- Body of a pump's outlet valve: it sends liquid to the nozzle tube or back to the bottle. Distances d run outward from the pump's vertical axis along the outlet axis.
- Valve block: 20 mm socket to d 10, then 8 mm to d 4.5, where liquid arrives. From d 15.2 outward the socket widens, to 20.8 mm from d 16.3 on, so that an O-ring passes the screw holes unsqueezed. A return passage opens in the 20 mm socket's floor. Two upright M3 screws at d 18, 6.5 mm either side, hold the core.
- Snout: 20.2 mm bore, ending at d 45.
- Plug: upright at d 35.5, taper 1:5, 10 mm across at the outlet axis, tip 4.5 mm below. Its O-ring needs an 11 mm bore 6.3 mm above. A spring presses with 40 N. Turned across, it connects the inlet to the space under its tip.
- Nozzle tube: 5 × 3.5 mm. Nut 18 × 1.5 from d 52.2; clamping cone from d 61.
- 0.2 MPa; acids, ethanol; 121 °C steam.
- 5,000 a year.

Two separate paths must cross one joint with the valve block. A stepped end does this with two O-rings on one axis.

- **Joint:** a 7.9 mm nipple brings liquid in. The 19.9 mm body stops 1.5 mm short of the socket's floor, and returned liquid drains through that gap, sealed on both sides.
- **Screw holes:** they lie outside the larger O-ring, so the steel stays dry. Pressure on the nipple pushes out with only 0.2 × 50 = 10 N.
- **Plug seat:** the taper continues to 7.5 mm below the axis, leaving 3 mm of room under the plug's tip. A 3 mm passage, 6 mm below the axis, leads from there to the gap. The web between it and the inlet passage is 3 mm.
- **Tube end:** a 4.9 mm socket, 11 mm deep, grips the 5 mm tube. The cone closes the tapered nose onto it as the nut tightens.

Its passages are wetted, so the core is PTFE. It is nearly all round, so it is turned from rod and then drilled. The taper is bored last, so that no later cut raises a burr in it.

The model, in build123d:

```python
"""Outlet core. Two set screws through it stand in the valve block at both ends. The return drains between its two O-rings.
x runs outward along the outlet axis from the plug's axis, so x = d - 35.5; z is up."""

from build123d import *

PRESS = 0.1
SLIP = 0.1
DRAW = 0.5
SEAL_DEPTH = 1.2
SEAL_W = 2
SET_SCREW_D = 3
SNOUT_L = 45
PASSAGE = 3.5
SMALL_PASSAGE = 3
CORE_D = 20
CORE_FLOOR = 10
CORE_GAP = 1.5
CORE_SEAL = 14.2
NIPPLE_D = 8
NIPPLE_FLOOR = 4.5
NIPPLE_SEAL = 7
CORE_SCREW_X = 6.5
CORE_SCREW_Y = 18
FRONT_Y = 35.5
PLUG_D = 10
PLUG_TAPER = 5
PLUG_BORE = 11
PLUG_SEAL_Z = 6.3
RETURN_DROP = 6
OUTLET_FLOOR = -7.5
NUT_THREAD = 18
CORE_END = 13.5
NOSE_D = 9
NOSE_TIP = 7
NOSE_L = 3
TUBE_DEPTH = 8
FRONT_NUT = SNOUT_L + 1 + 2 * DRAW - FRONT_Y
TUBE_D = 5
CUT = Mode.SUBTRACT


def outline(*corners, plane=Plane.XZ):
    """A face through corners (u, v), or (u, v, radius) where one is rounded."""
    with BuildSketch(plane) as sketch:
        Polygon(*[c[:2] for c in corners], align=None)
        for u, v, radius in (c for c in corners if len(c) == 3):
            fillet(sketch.vertices().sort_by_distance((u, v, 0))[0], radius)
    return sketch.sketch


def rod(d, start, end):
    way = Vector(end) - Vector(start)
    return Solid.make_cylinder(d / 2, way.length, Plane(start, z_dir=way))


def sector(inner, outer, middle, angle, z, height):
    wall = outline((inner, z), (outer, z), (outer, z + height), (inner, z + height)).face()
    return Solid.revolve(wall.rotate(Axis.Z, middle - angle / 2), angle, Axis.Z)


def seal_groove(d, z):
    """The groove of a small O-ring that seals in a bore of diameter d."""
    return sector(d / 2 - SEAL_DEPTH, d, 0, 360, z - SEAL_W / 2, SEAL_W)


def plug_radius(z, press=0):
    return (PLUG_D + press + z / PLUG_TAPER) / 2


def plug_seat(floor):
    """(radius, z) from the mouth down: lead-in and bore for the O-ring, then the taper."""
    r = PLUG_BORE / 2
    return [(r + 0.5, CORE_D / 2), (r + 0.5, PLUG_SEAL_Z + 2), (r, PLUG_SEAL_Z + 1), (r, (PLUG_BORE - PLUG_D) * PLUG_TAPER), (plug_radius(floor), floor)]


def plug_room(floor, stock=0):
    return Solid.revolve(outline((0, CORE_D / 2), *[(r - stock, z) for r, z in plug_seat(floor)], (0, floor)).face(), 360, Axis.Z)


def outlet_core_profile():
    """(radius, x) from the nipple to the ferrule nose."""
    tip, back, step, end = NIPPLE_FLOOR - FRONT_Y, CORE_FLOOR + CORE_GAP - FRONT_Y, FRONT_NUT + 2, FRONT_NUT + CORE_END
    r, nipple, thread = (CORE_D - SLIP) / 2, (NIPPLE_D - SLIP) / 2, NUT_THREAD / 2
    return ([(nipple - 0.3, tip), (nipple, tip + 0.5), (nipple, back), (r - 0.3, back), (r, back + 0.5)],
            [(r, step), (thread, step), (thread, end - 1), (thread - 1, end), (NOSE_D / 2, end), (NOSE_TIP / 2, end + NOSE_L)])


CORE_SEALS = [(NIPPLE_D, NIPPLE_SEAL - FRONT_Y), (CORE_D, CORE_SEAL - FRONT_Y)]
CORE_SCREWS = [(CORE_SCREW_Y - FRONT_Y, side * CORE_SCREW_X) for side in (1, -1)]

back, front = outlet_core_profile()
socket = FRONT_NUT + CORE_END - TUBE_DEPTH
with BuildPart() as part:
    revolve(outline((SMALL_PASSAGE / 2, back[0][1]), *back, *front, ((TUBE_D - PRESS) / 2, front[-1][1]), ((TUBE_D - PRESS) / 2, socket), (PASSAGE / 2, socket), (PASSAGE / 2, 0), (SMALL_PASSAGE / 2, 0),
                    plane=Plane.YX), Axis.X)
    revolve(outline((NUT_THREAD / 2 - 1.1, front[0][1]), (NUT_THREAD, front[0][1]), (NUT_THREAD, front[0][1] + 2.5), (NUT_THREAD / 2 - 1.1, front[0][1] + 2.5), plane=Plane.YX), Axis.X, mode=CUT)
    add([Rot(0, 90, 0) * seal_groove(d, x) for d, x in CORE_SEALS], mode=CUT)
    add(plug_room(OUTLET_FLOOR), mode=CUT)
    add(rod(SMALL_PASSAGE, (-FRONT_Y, 0, -RETURN_DROP), (-2, 0, -RETURN_DROP)), mode=CUT)
    with Locations(*CORE_SCREWS):
        Cylinder(SET_SCREW_D / 2, CORE_D, mode=CUT)

result = part.part
```
